A snow-clearing robot needs a hood over its roller brush, 520 mm across and 1,000 long, to catch thrown snow and grit at -20 °C with up to 20 kg of snow packed inside; 40 a year, with little money for tooling. In a frame on the brush's axis that is tipped 18 degrees nose up, side arms stand at x ±574 up to 326 mm high, with bolt heads to ±585 near the axis, and steel supports offer M5 threads with 8 mm sleeves at x ±100 and ±300, 25 behind and 334 up, and at x ±260, 392 behind and 98 up. To the rear, a 46 mm round joint leaves at x -150, and at x 0 a 50 mm square tube with a 17 mm cable on its +x side, its top moving up to 78 mm high.

A white ASA shell stays tough in frost and sun. For 40 a year I vacuum form it over a one-sided tool, as an injection mould this size would never pay. A 6 mm sheet thins to about 3.2 mm in the draw. The tool asks for 3 degrees of draft on the ends and 24 mm edges, so the hood is 1,200 mm long at its rim and still clears the arms' tops by about 2 mm, inside the rounded edge.

Flat facets follow the brush at a distance. The closest, the front slope, stays 67 mm off the bristles, so snow can pass.

ASA shrinks more than steel. Cooled by 40 degrees, the outermost holes move 0.9 mm. I make all six holes 10.5 mm wide round the 8 mm sleeves, which leaves 1.25 mm all round. Two notches in the rear wall, 82 and 105 mm wide and about 113 high, let joint, tube and cable through. The wider one is offset toward the cable.

CAD program (CadQuery, mm):

```python
"""Hood. The origin lies 8 mm below the brush's axis, in the frame tipped 18 degrees: x along the brush, y to the rear, z up."""

import math
import cadquery as cq


def tan(angle):
    return math.tan(math.radians(angle))


UP = (True, True, False)
BOTH = (1, -1)
HOOD_WALL = 3.2
FORM_SKIRT = 30
BRUSH_D = 520
ROLL_X = -150
HOOD_RAIL_Y = 25
HOOD_L = 1200
HOOD_EDGE = 24
HOOD_DRAFT = 3
HOOD_SECTION = [(-378, 0), (-374, 60), (-168, 334), (220, 362), (392, 152), (412, 0)]
HOOD_NOTCHES, NOTCH_H = [(ROLL_X - 41, ROLL_X + 41), (-45, 60)], 84  # ways for the round joint, and for the square tube with its cable
HOOD_SCREW_X = (-300, -100, 100, 300)
HOOD_TAB_X = 260
HOOD_TAB_H = 108
HOOD_HOLE = 10.5


def hood_facet(index):
    """A plane in the hood's frame at the start of one of its facets, y along the facet and z outward."""
    (y0, z0), (y1, z1) = HOOD_SECTION[index:index + 2]
    return cq.Plane(origin=(0, y0, z0), xDir=(1, 0, 0), normal=(0, z0 - z1, y1 - y0))


def hood_cheek(side):
    return cq.Plane(origin=(side * HOOD_L / 2, 0, 0), xDir=(0, 1, 0), normal=(side, 0, tan(HOOD_DRAFT)))


(ROOF_Y0, ROOF_Z0), (ROOF_Y1, ROOF_Z1) = HOOD_SECTION[2:4]
HOOD_ROOF_TILT = math.degrees(math.atan2(ROOF_Z1 - ROOF_Z0, ROOF_Y1 - ROOF_Y0))
HOOD_ROOF_SCREWS = [(x, HOOD_RAIL_Y - ROOF_Y0) for x in HOOD_SCREW_X]
HOOD_BACK_SCREWS = [(side * HOOD_TAB_X, math.dist(*HOOD_SECTION[4:]) - HOOD_TAB_H) for side in BOTH]


def drill(plane, points, diameter, depth):
    """Cutters for holes through the skin at points of a facet."""
    return cq.Workplane(plane).pushPoints(points).circle(diameter / 2).extrude(depth, both=True)


def hood_form(inset):
    """The hood as a solid, that far under its skin and with a skirt to trim off."""
    form = (
        cq.Workplane("XY")
        .workplane(offset=-FORM_SKIRT)
        .box(HOOD_L + 50, 2 * BRUSH_D, BRUSH_D, centered=UP)
    )
    for facet in [*map(hood_facet, range(len(HOOD_SECTION) - 1)), *map(hood_cheek, BOTH)]:
        form = form.cut(
            cq.Workplane(facet)
            .workplane(offset=-inset)
            .rect(4 * BRUSH_D, 4 * BRUSH_D)
            .extrude(2 * BRUSH_D)
        )
    return form.edges().filter(lambda edge: edge.Center().z > 0).fillet(HOOD_EDGE - inset)


hood = (
    hood_form(0)
    .cut(hood_form(HOOD_WALL))
    .cut(cq.Workplane("XY").rect(HOOD_L + 50, 2 * BRUSH_D).extrude(-2 * FORM_SKIRT))
)
for left, right in HOOD_NOTCHES:
    hood = hood.cut(
        cq.Workplane("XY")
        .box(right - left, 80, 200, centered=UP)
        .translate(((left + right) / 2, HOOD_SECTION[-1][0], NOTCH_H - 200))
        .rotate((0, 0, 0), (1, 0, 0), HOOD_ROOF_TILT)
    )
# wide, as the plastic shrinks in frost
hood = hood.cut(drill(hood_facet(2), HOOD_ROOF_SCREWS, HOOD_HOLE, HOOD_WALL + 1))
hood = hood.cut(drill(hood_facet(4), HOOD_BACK_SCREWS, HOOD_HOLE, HOOD_WALL + 1))

result = hood
```
